Two meshing wheels on the index edge of the hand need their hubs held still, 31.4 mm apart along X. Heights are from the saddle's seat.

First axis:
- saddle socket: hexagon 6.7 mm across flats, corner along X, from the floor of the disc's recess at -1.4 down to -6.2, with a cross wedge 2.6 wide, top at -3, 1.2 thick at x -6 and 2.5 at x 7
- disc turning on it: bore 7.9, from -1.1 to 0.1
- wheel hub: bore 7.8, from 0.4 to 8.4, with a notch 2.7 wide and 1.8 deep in its top, toward the second axis; rim top 8.9

Second axis:
- crank eyes: bore 5.3 from -3.5 to -1.3, and 7.1 from 5.8 to 9.3
- disc: bore 5.4, between them
- wheel: hexagon bore 5.7, from 0.4 to 5.4
- a removable clip, 1.2 thick, below the lower eye

A 10 N sideways grip reaches the crank 40 mm below the seat. 100 a year.

I use a flat bar, 8 x 4 mm, over both wheels, with a peg down through each. Each peg changes section to suit what it meets: round where something turns, keyed where a hub must not.

The first peg is 7.5 mm round, then a 6.4 mm hexagon with the wedge's slot. A rib 2.4 mm wide under the bar drops into the hub's notch. The second has journals of 6.8 and 5 mm with a 5.4 mm hexagon between them, and a 3.4 mm neck for the clip.

The grip loads the lower eye with 10 x 47.6 / 10 = 48 N. At the hexagon's top, 8 mm higher, that is 380 N mm and about 23 MPa, under half of PLA's strength if no layer joint crosses the peg. So it is printed on its side, which runs the layers along both pegs; fine layers keep the journals round. The pegs are thinner than the bar is wide, so their journals hang 0.25 to 1.5 mm above the bed: they are printed on support, and its marks are scraped off until the disc and the crank turn freely.

The model, in CadQuery:

```python
"""Centre link. Holds both hand hubs. Each peg is round where a disc or the crank turns on it; one is wedged in the saddle, and the other ends in the hub clip."""

import math

import cadquery as cq

PLAY = 0.25  # running fits, a side
TIGHT = 0.08  # press fits, across
END_PLAY = 0.2
LIFT = 0.4  # gap under every wheel
LEAD = 0.4  # lead-in chamfers
EASE = 0.3
FINE_MODULE = 1.25
FINE_SPREAD = 0.15
KNUCKLE = 28
FINGER = 22
KNUCKLE_FINGER = FINE_MODULE * (KNUCKLE + FINGER) / 2 + FINE_SPREAD
SPIRAL_KNUCKLE = (5, 1.2, 0.6, 8, 1)  # the first wheel's spiral: hub radius, strip, gap, height, hand
COLLAR_POST = 7.5  # the first peg's round part, for the disc and the hub
GUIDE_FLOOR = 1.2
GUIDE_GAP = 0.3
GUIDE_Z = LIFT - GUIDE_GAP - GUIDE_FLOOR
RECESS = GUIDE_GAP - GUIDE_Z
LINK_WIDE, LINK_THICK, LINK_Z = 8, 4, 9.5
PEG = 6.4
PEG_DEEP = 6.2
DOG_WIDE, DOG_DEEP = 2.4, 1.8  # a rib under the link keys the large hub
FINGER_JOURNALS, FINGER_PEG = (6.8, 5), 5.4  # the finger peg's two journals, and the hexagon between them
CLIP_NECK = 3.4
CLIP_THICK = 1.2
CLIP_HEAD = 0.8
WEDGE_WIDE = 2.6
WEDGE_THICK = 1.8
WEDGE_TAPER = 0.1
WEDGE_Z = -3
WEDGE_ENDS = (-6, 7, 9)
FINGER_FACE = 5
BAR_THICK = 2.2


def across_corners(flats):
    """A hexagon's size over its corners, from its size over its flats."""
    return flats / math.cos(math.pi / 6)


def dog(grow=0):
    """The rib under the centre link, from its floor upward."""
    return cq.Workplane("XY").box(
        SPIRAL_KNUCKLE[0] + grow,
        DOG_WIDE + 2 * grow,
        LINK_Z - LIFT - SPIRAL_KNUCKLE[3] + DOG_DEEP - END_PLAY,
        centered=(False, True, False),
    )


BAR_Z = GUIDE_Z - END_PLAY - BAR_THICK
CLIP_Z = BAR_Z - END_PLAY - CLIP_THICK


def wedge_side(rise=0):
    """The wedge from the side: level on top, where it bears on the saddle, and tapered below."""
    tip, head, end = WEDGE_ENDS
    thin, thick = (WEDGE_Z - WEDGE_THICK - WEDGE_TAPER * x for x in (tip, head))
    return (
        cq.Workplane("XZ")
        .polyline([(tip, thin), (head, thick), (end, thick), (end, WEDGE_Z + rise), (tip, WEDGE_Z + rise)])
        .close()
    )


upper, lower = (journal / 2 for journal in FINGER_JOURNALS)
shoulder, tip = LIFT + FINGER_FACE + END_PLAY, CLIP_Z - 0.1 - CLIP_HEAD

link = (
    cq.Workplane("XY", origin=(KNUCKLE_FINGER / 2, 0, LINK_Z))
    .slot2D(KNUCKLE_FINGER + LINK_WIDE, LINK_WIDE)
    .extrude(LINK_THICK)
    .faces(">Z")
    .edges()
    .chamfer(LEAD)
)

finger_journals = (
    cq.Workplane("XZ", origin=(KNUCKLE_FINGER, 0, 0))
    .polyline([
        (0, tip), (lower - LEAD, tip), (lower, tip + LEAD), (lower, tip + CLIP_HEAD),
        (CLIP_NECK / 2, tip + CLIP_HEAD), (CLIP_NECK / 2, BAR_Z - 0.1),
        (lower, BAR_Z - 0.1), (lower, shoulder), (upper - EASE, shoulder),
        (upper, shoulder + EASE), (upper, LINK_Z), (0, LINK_Z),
    ])
    .close()
    .revolve(360, (0, 0), (0, 1))
)

finger_hexagon = (
    cq.Workplane("XY", origin=(KNUCKLE_FINGER, 0, LIFT))
    .polygon(6, across_corners(FINGER_PEG - EASE))
    .workplane(offset=LEAD)
    .polygon(6, across_corners(FINGER_PEG))
    .workplane(offset=shoulder - LIFT - LEAD)
    .polygon(6, across_corners(FINGER_PEG))
    .loft(ruled=True)
)

peg = (
    cq.Workplane("XY", origin=(0, 0, -PEG_DEEP))
    .polygon(6, across_corners(PEG))
    .extrude(PEG_DEEP)
    .faces("<Z")
    .edges()
    .chamfer(EASE)
)

collar = (
    cq.Workplane("XY", origin=(0, 0, LINK_Z))
    .circle(COLLAR_POST / 2)
    .extrude(-(LINK_Z + RECESS - 0.1))
)

wedge_slot = (
    wedge_side(PLAY)
    .extrude((WEDGE_WIDE - TIGHT) / 2, both=True)
    .translate((0, 0, TIGHT / 2))
)

result = (
    link.union(finger_journals)
    .union(finger_hexagon)
    .union(peg)
    .union(collar)
    .union(dog().translate((0, 0, LIFT + SPIRAL_KNUCKLE[3] - DOG_DEEP + END_PLAY)))
    .cut(wedge_slot)
)
```
